Design the pocket that holds a fingertip against the back of an exercise glove, so that the glove can both bend and straighten the finger.

Datum: the last finger joint at x = 0, with x to the tip and z = 0 on the inner face of the glove's back. That back is flat. Its edge is 23.6 mm wide up to x = 12 mm and then rounds off as a half ellipse to x = 24 mm. Your piece is sewn to this edge. A separate band round the finger meets it at the sides at x = −14 mm.

The finger is up to 17 mm wide and 15 mm thick and gets thinner toward the tip. A weak hand must slide in easily. The joint bends 50° toward the pocket, many times a day, against damp skin. 60,000 a year.

A fingertip is round in two directions, so the pocket is stretched over a last and trimmed rather than cut flat. The material is 2 mm cloth-faced neoprene, which yields as the joint bends inside it.

The rim follows the glove's back: 23.6 mm wide, with a 12 mm dome that closes it at x = 24 mm. Inside, 19.6 mm is left at the rim.

The crown is 18 mm high at the mouth, which gives 16 mm of room for a 15 mm finger. It falls to 17 mm just behind the joint and further toward the tip, so the finger is held more closely where it thins. The cross-section is a little fuller than an ellipse, which leaves room beside the finger pad. The mouth is cut square at x = −14 mm, where the band begins.

CAD program (CadQuery, mm):

```python
"""Long finger pocket."""

import math
import cadquery as cq

CLOTH = 2  # cloth-faced neoprene, worked as fabric
FINGER_HALF = 11.8
FINGER_TIP = 24
TIP_ROUND = 12
POCKET_HIGH, POCKET_FULL = 18, 2.4
POCKET = [(-14, POCKET_HIGH), (-2, 17), (FINGER_TIP, 13)]  # x, height
DRAFT = 1.5


def section(x, half, top, mid, slope):
    """The outline across X at x: half wide to each side at height mid, and up to top. The sides lean in from mid by slope, the draft."""
    high = top - mid
    lean = min(slope * high, 0.6 * half)
    fine = []
    for k in range(401):
        t = k * math.pi / 400
        r = math.sin(t) ** (2 / POCKET_FULL) if 0 < k < 400 else 0
        across = math.copysign(abs(math.cos(t)) ** (2 / POCKET_FULL), math.cos(t))
        fine.append(cq.Vector(x, (half - lean * r) * across, mid + high * r))
    run = [0]
    for a, b in zip(fine, fine[1:]):
        run.append(run[-1] + (b - a).Length)
    points = [fine[0]]
    for k in range(1, 12):
        s = run[-1] * k / 12
        i = sum(r <= s for r in run) - 1
        points.append(fine[i] + (fine[i + 1] - fine[i]) * ((s - run[i]) / (run[i + 1] - run[i])))
    points.append(fine[-1])
    ways = [cq.Vector(0, -lean, way * high).normalized() * (run[-1] / 12) for way in (1, -1)]
    arch = cq.Edge.makeSpline(points, tangents=ways, parameters=list(range(13)), scale=False)
    return cq.Wire.assembleEdges([arch, cq.Edge.makeLine(cq.Vector(x, -half, mid), cq.Vector(x, half, mid))])


def rounded(row, depth):
    """Rows that close the end row over depth with a dome, from the tip inward."""
    x, half, high = row
    return [
        (x - depth * (1 - math.sqrt(1 - f * f)), half * f, high * f)
        for f in (0.12, 0.2, 0.3, 0.4, 0.5, 0.6, 0.7, 0.8, 0.87, 0.93, 0.97, 0.99, 1)
    ]


def even(rows, count=20):
    """Rows at even steps, on curves that pass through the given ones and never overshoot them: a loft through uneven sections bulges."""
    steps = [math.hypot(b[0] - a[0], max(abs(b[1] - a[1]), abs(b[2] - a[2]))) for a, b in zip(rows, rows[1:])]
    rates = [[(v - u) / h for u, v in zip(a, b)] for a, b, h in zip(rows, rows[1:], steps)]
    slopes = [
        rates[0],
        *([2 * p * q / (p + q) if p * q > 0 else 0 for p, q in zip(a, b)] for a, b in zip(rates, rates[1:])),
        rates[-1],
    ]
    out = []
    for i in range(count):
        s, k = i * sum(steps) / (count - 1), 0
        while k < len(steps) - 1 and s > steps[k]:
            s, k = s - steps[k], k + 1
        t, h = s / steps[k], steps[k]
        out.append(tuple(
            (1 + 2 * t) * (1 - t) ** 2 * a + t * (1 - t) ** 2 * h * p + t * t * (3 - 2 * t) * b + t * t * (t - 1) * h * q
            for a, b, p, q in zip(rows[k], rows[k + 1], slopes[k], slopes[k + 1])
        ))
    return out


def body(wall=0.0, past=0.0):
    """A smooth solid along X with a flat bottom, square at the start and domed at the tip.
    With wall: the room inside, which runs past the open end and the bottom."""
    rows = []
    for k, (x, high) in enumerate(POCKET):
        a, b = POCKET[max(k - 1, 0)], POCKET[min(k + 1, len(POCKET) - 1)]
        slope = (b[1] - a[1]) / (b[0] - a[0])
        rows.append((x, FINGER_HALF - wall, high - wall * math.hypot(1, slope)))
    x, half, high = rows[0]
    rows[0] = (x - past, half, high)
    x, half, high = rows[-1]
    rows = even(rows[:-1] + rounded((x - wall, half, high), TIP_ROUND - wall)[::-1])

    sections = []
    for k, (x, half, high) in enumerate(rows):
        a, b = rows[max(k - 1, 0)], rows[min(k + 1, len(rows) - 1)]
        steep = min(math.hypot(1, (b[1] - a[1]) / (b[0] - a[0])), 4)
        sections.append(section(x, half, high, -past, math.tan(math.radians(DRAFT)) * steep))
    return cq.Workplane(obj=cq.Solid.makeLoft(sections))


result = body().cut(body(wall=CLOTH, past=1.0))
```
